- Seats seven 26.2×65.2 mm cells over a board, 56 wide and ending at x 339, in a battery module.
- Datum: module rear (x), mid-width (y), board top (z).
- Cell axes at z 14.9: y 14 at x 84, 152.5, 228.5, 297; y −14 at the last three.
- Copper straps join cells end to end; those of the two rows come within 3 mm of each other at y 0. One strap crosses rows at x 330.
- End straps have feet on the board, 9.5×24, behind x 51.4 (y 14) and 119.9 (y −14).
- Sense leads drop to the board at y ±11 beside the straps; film sensors lie under cells at x 84, y 14 and x 152.5, y −14.
- A heat sink fills x 58–101, y −26 to −2.
- Case screws 2.9 mm at x 190.5 and 335, y ±22, clamp from z 0 to 13.
- Light pipe 3×3 stands at x 335, y −12.5.
- V-0; 30,000 yearly.

PC-ABS V0 insulates and moulds with a straight pull, so nothing lies under an overhang and all walls are drafted.

Each cell lies on two 1.5 mm saddles, 18 mm either side of its middle, and clears the 1.2 mm floor by 0.6. The pocket walls are only 9 mm high, which saves plastic and leaves the cells open to air.

Fences 1.5 mm thick stand at y 0 wherever straps of both rows come close, and leave at least 0.75 mm to each. They rise to 28.5 mm, just over the cells' tops at 28. The longest one parts the heat sink from the first cell.

Four tubes, 6.4 mm across and 13 high, take the case screws' clamping force. A square socket, 9 mm high, holds the light pipe.

The walls are cut away for the straps, and the floor has windows for the sense leads and sensors.

The model, in CadQuery:

```python
"""Cell holder."""

import cadquery as cq

HEIGHT = 62
THICK = 40
MID, TOP = THICK / 2, HEIGHT / 2
RIB_DRAFT = 0.5
CLEAR_D = 3.4
SCREW_X, SCREW_Y = (12, 190.5, 335), 22
BOARD_SCREWS = [(x, side * SCREW_Y) for x in SCREW_X for side in (-1, 1)]
BOARD_X = (6, 339)
BOARD_W = 56
BOARD_T = 2
BOARD_Z = 6
DECK = BOARD_Z + BOARD_T
SPACER_H = 13  # height of the screw tubes, from the board up
CELL_D = 26.2
CELL_L = 65.2
CELL_X, ROW_Y, CELL_LIFT = (84, 152.5, 228.5, 297), 14, 1.8
CELL_H = CELL_LIFT + CELL_D / 2
CELLS = [(x, ROW_Y, 0) for x in CELL_X] + [(x, -ROW_Y, 180) for x in CELL_X[:0:-1]]  # in series, from pack minus
PLUS_ENDS = [
    cq.Location((x, y, 0), (0, 0, 1), turn) * cq.Location((CELL_L / 2, 0, 0)) for x, y, turn in CELLS
]
PACK_ENDS = [cq.Location((CELL_X[0] - CELL_L / 2, ROW_Y, 0), (0, 0, 1), 180), PLUS_ENDS[-1]]
LINK_T = 0.35
SHORT_GAP, LONG_GAP = CELL_X[1] - CELL_X[0] - CELL_L, CELL_X[2] - CELL_X[1] - CELL_L
SHORT_LINKS = PLUS_ENDS[0:5:2]
LONG_LINKS = PLUS_ENDS[1:6:4]
SENSE_Y = -3
SENSE_LEADS = [(end * cq.Location((LINK_T / 2, SENSE_Y, 0))).toTuple()[0][:2] for end in PLUS_ENDS[:-1]]
TAB_FOOT = 9.5
HOLDER_WALL, HOLDER_FLOOR, HOLDER_H, POCKET_L, SADDLE_X = 1.5, 1.2, 9, 67, 18
LINK_ROOM, SENSE_WINDOW, TUBE_D = 1.5, 5, 6.4
FENCE_X, FENCE_H = ((52, 104), (114, 123), (183, 198), (258, 267)), 28.5  # walls between sink and cell 1, and between links
SENSED_CELLS = CELLS[0], CELLS[-1]  # beside the sink and in its exhaust
NTC_X = (-10, 12)
SENSOR_WINDOW = (29, 9)
PIPE = 3
PIPE_Y = -12.5
PIPE_PLAY = 0.1
LED_X = 335


def mean(pair):
    return sum(pair) / 2


def span(pair):
    return pair[1] - pair[0]


def cored(section, mouth, floor):
    """A drafted hollow: it has the sketch's size at z = mouth and narrows down to z = floor."""
    return section.extrude(floor - mouth, taper=RIB_DRAFT).translate((0, 0, mouth))


pocket_w = (BOARD_W - 3 * HOLDER_WALL) / 2
pockets = [(x, y / ROW_Y * (pocket_w + HOLDER_WALL) / 2) for x, y, _ in CELLS]

# the first block is stepped, as the second row has no cell beside the first one
reach = POCKET_L / 2 + HOLDER_WALL
holder = (
    cq.Workplane("XY")
    .polyline([
        (CELL_X[0] - reach, -HOLDER_WALL / 2),
        (CELL_X[1] - reach, -HOLDER_WALL / 2),
        (CELL_X[1] - reach, -BOARD_W / 2),
        (CELL_X[1] + reach, -BOARD_W / 2),
        (CELL_X[1] + reach, BOARD_W / 2),
        (CELL_X[0] - reach, BOARD_W / 2),
    ])
    .close()
    .extrude(HOLDER_H, taper=RIB_DRAFT)
)
holder = holder.union(
    cq.Workplane("XY")
    .moveTo(mean(CELL_X[2:]), 0)
    .rect(span(CELL_X[2:]) + 2 * reach, BOARD_W)
    .extrude(HOLDER_H, taper=RIB_DRAFT)
)
holder = holder.union(
    cq.Workplane("XY")
    .moveTo((CELL_X[1] + BOARD_X[1]) / 2, 0)
    .rect(BOARD_X[1] - CELL_X[1], BOARD_W)
    .extrude(HOLDER_FLOOR, taper=RIB_DRAFT)
)

# screw tubes, and the socket of the light pipe
holder = holder.union(
    cq.Workplane("XY").pushPoints(BOARD_SCREWS[2:]).circle(TUBE_D / 2).extrude(SPACER_H, taper=RIB_DRAFT)
)
holder = holder.union(
    cq.Workplane("XY").moveTo(LED_X, PIPE_Y).rect(TUBE_D, TUBE_D).extrude(MID - PIPE - DECK, taper=RIB_DRAFT)
)
socket = cq.Workplane("XY").moveTo(LED_X, PIPE_Y).rect(PIPE + 2 * PIPE_PLAY, PIPE + 2 * PIPE_PLAY)
holder = holder.cut(cored(socket, MID - PIPE - DECK, 0))
holes = cq.Workplane("XY").pushPoints(BOARD_SCREWS[2:]).circle(CLEAR_D / 2)
holder = holder.cut(cored(holes, SPACER_H, 0))

# a pocket with two saddles for each cell
bed_end = POCKET_L / 2 - SADDLE_X - HOLDER_WALL / 2
bed_end_x = (POCKET_L - bed_end) / 2
beds = (
    cq.Workplane("XY")
    .pushPoints(pockets)
    .rect(2 * SADDLE_X - HOLDER_WALL, pocket_w)
    .pushPoints([(x + side * bed_end_x, y) for x, y in pockets for side in (-1, 1)])
    .rect(bed_end, pocket_w)
)
holder = holder.cut(cored(beds, HOLDER_H, HOLDER_FLOOR))
for x, y, _ in CELLS:
    holder = holder.cut(
        cq.Workplane("YZ", origin=(x, y, CELL_H)).circle(CELL_D / 2).extrude(CELL_L / 2, both=True)
    )

# ways through the walls for the links and the end tabs
ways = cq.Workplane("XY")
for ends, gap in ((SHORT_LINKS, SHORT_GAP), (LONG_LINKS, LONG_GAP)):
    middle = cq.Location((gap / 2, HOLDER_WALL / 2 - ROW_Y + LINK_ROOM, 0))
    ways = ways.pushPoints([(end * middle).toTuple()[0][:2] for end in ends]).rect(gap, 2 * LINK_ROOM)
ways = ways.moveTo(CELL_X[-1] + POCKET_L / 2 - LINK_ROOM / 2, 0).rect(LINK_ROOM, 2 * HOLDER_WALL)
holder = holder.cut(cored(ways, HOLDER_H, HOLDER_FLOOR))
tabs = cq.Workplane("XY")
for end, side in zip(PACK_ENDS, (1, -1)):
    tabs = tabs.moveTo(
        end.toTuple()[0][0] + LINK_ROOM / 2 - TAB_FOOT / 2, side * (TOP + HOLDER_WALL / 2) / 2
    ).rect(TAB_FOOT, TOP - HOLDER_WALL / 2)
holder = holder.cut(cored(tabs, HOLDER_H, 0))
for fence in FENCE_X:
    holder = holder.union(
        cq.Workplane("XY")
        .moveTo(mean(fence), 0)
        .rect(span(fence), HOLDER_WALL)
        .extrude(FENCE_H, taper=RIB_DRAFT)
    )

# windows in the floor for the sense leads and the thermistors
windows = (
    cq.Workplane("XY")
    .pushPoints(SENSE_LEADS)
    .rect(SENSE_WINDOW, SENSE_WINDOW)
    .pushPoints([(x + mean(NTC_X), y) for x, y, _ in SENSED_CELLS])
    .slot2D(*SENSOR_WINDOW)
)
holder = holder.cut(cored(windows, HOLDER_H, 0))

result = holder
```
